The body of a rack that stands 48 test tubes, 10 x 75 mm, in a shaking water bath at up to 99 °C must carry two tube decks and two spring catches; 600 are needed a year. From the middle of its underside, the decks are 75 mm wide, fitted between its ends, with tops at z 30 and 52 and a 3.2 mm locating hole at y 0, 6.5 mm below each top; tube rows stand on the body at y ±9.4 and ±28.1. The catches sit on its outer end faces at x ±100, each with a root 70 mm wide between z 4.5 and 16.5, and a finger drives each catch's pad against the body near z 90 with up to 40 N. Hands carry the loaded rack, 10 N, from above the tube mouths, water must pass and drain, and the room is 80 mm wide and 120 mm high.

One strip of 304 gives floor, end walls and lips with no joint, and leaves the long sides open to water and to the decks as they slide in. It is turret punched and takes four bends on a press brake, since dies would not pay at 600 a year.

The pad's push sets the thickness and the width of the windows. Above the upper deck two 18 mm windows leave 39 mm of the 75 mm wall, so 40 N acting 38 mm higher gives 40 × 38 / (39 × 1.21²/6) = 160 MPa at 1.21 mm. That holds cold, against a yield of 205, and also against the 170 of hot 304. At 0.91 mm it would be 282 MPa. Windows of 20 mm would leave only 35 mm of wall and give 40 × 38 / (35 × 1.21²/6) = 178 MPa, so that a hard press in the hot bath would overload the wall by 5%.

Window sills at 30 and 52 mm lie level with the deck tops, so bars laid on them set the decks' height. Matching 3.2 mm holes take locating pins. Ten 6 mm drains run between the tube rows. The lips reach out 8 mm at 105 mm height, clear of tubes that end at 76, and their corners are rounded to 3 mm for the hands.

CAD program (CadQuery, mm):

```python
"""Frame. Floor, two end walls and two lips from one strip; the origin is the middle of the underside."""

import cadquery as cq

WALL, WALL_R = 1.21, 1.25
LENGTH, WIDTH, HEIGHT = 200, 75, 105
LIP, LIP_R = 8, 3
WINDOW_W, WINDOW_H, WINDOW_R, WINDOW_Y = 18, 9, 0.6, 19
FIRST_SILL, LEVEL_PITCH, LEVELS = 8, 22, 4
SILLS = [FIRST_SILL + level * LEVEL_PITCH for level in range(LEVELS)]
DRAIN_D, DRAIN_RIM_D = 6, 7.3
DRAIN_COUNT, DRAIN_PITCH = 5, 34
DRAIN_ROWS, DRAIN_ROW_PITCH = 2, 39
SHELF_TOPS = SILLS[1:3]  # for welding, each deck is clamped level under two bars that lie on these sills
PIN_D = 3.2  # a jig pin centres each flange on its wall
WELD_Y, WELD_DROP = 32, 6.5  # spot welds from the middle; welds and pin hole below the top of the shelf
DENT_D, DENT_H = 4, 0.1  # what the electrodes leave on both faces of a spot weld


def window_places():
    """Centres of the windows in an end wall, as (y, z): one low in the middle, then two columns."""
    corners = [(0, SILLS[0])] + [(y, sill) for sill in SILLS[1:] for y in (-WINDOW_Y, WINDOW_Y)]
    return [(y, sill + WINDOW_H / 2) for y, sill in corners]


def pin_places():
    """Centres of the jig holes in an end wall, as (y, z)."""
    return [(0, top - WELD_DROP) for top in SHELF_TOPS]


def weld_places():
    """Centres of the shelf welds on an end wall, as (y, z)."""
    return [(y, z) for _, z in pin_places() for y in (-WELD_Y, WELD_Y)]


def frame_outline():
    """Corners of the strip's outline before bending radii, as (x, z)."""
    outer, inner, tip = LENGTH / 2, LENGTH / 2 - WALL, LENGTH / 2 + LIP
    half = [
        (outer, 0),
        (outer, HEIGHT - WALL),
        (tip, HEIGHT - WALL),
        (tip, HEIGHT),
        (inner, HEIGHT),
        (inner, WALL),
    ]
    return half + [(-x, z) for x, z in reversed(half)]


def at_bend(edge):
    """Whether an edge lies at a bend, not at the tip of a lip."""
    return abs(edge.Center().x) < (LENGTH + LIP) / 2


frame = cq.Workplane("XZ").polyline(frame_outline()).close().extrude(WIDTH / 2, both=True)
# Inside of the bends, then outside.
frame = frame.edges("|Y").edges("not (<Z or >Z)").filter(at_bend).fillet(WALL_R)
frame = frame.edges("|Y").edges("<Z or >Z").filter(at_bend).fillet(WALL_R + WALL)
frame = frame.edges("|Z").edges("<X or >X").fillet(LIP_R)

windows = (
    cq.Workplane("YZ")
    .pushPoints(window_places())
    .rect(WINDOW_W, WINDOW_H)
    .extrude(LENGTH / 2, both=True)
    .edges("|X")
    .fillet(WINDOW_R)
)
pins = cq.Workplane("YZ").pushPoints(pin_places()).circle(PIN_D / 2).extrude(LENGTH / 2, both=True)
frame = frame.cut(windows).cut(pins)

for side in (-1, 1):
    dents = (
        cq.Workplane("YZ", origin=(side * LENGTH / 2, 0, 0))
        .pushPoints(weld_places())
        .circle(DENT_D / 2)
        .extrude(-side * DENT_H)
    )
    frame = frame.cut(dents)

# The drains lie between the rows of tubes, so every tube stands on whole metal.
result = (
    frame.copyWorkplane(cq.Workplane("XY", origin=(0, 0, WALL)))
    .rarray(DRAIN_PITCH, DRAIN_ROW_PITCH, DRAIN_COUNT, DRAIN_ROWS)
    .cskHole(DRAIN_D, DRAIN_RIM_D, 90)
)
```
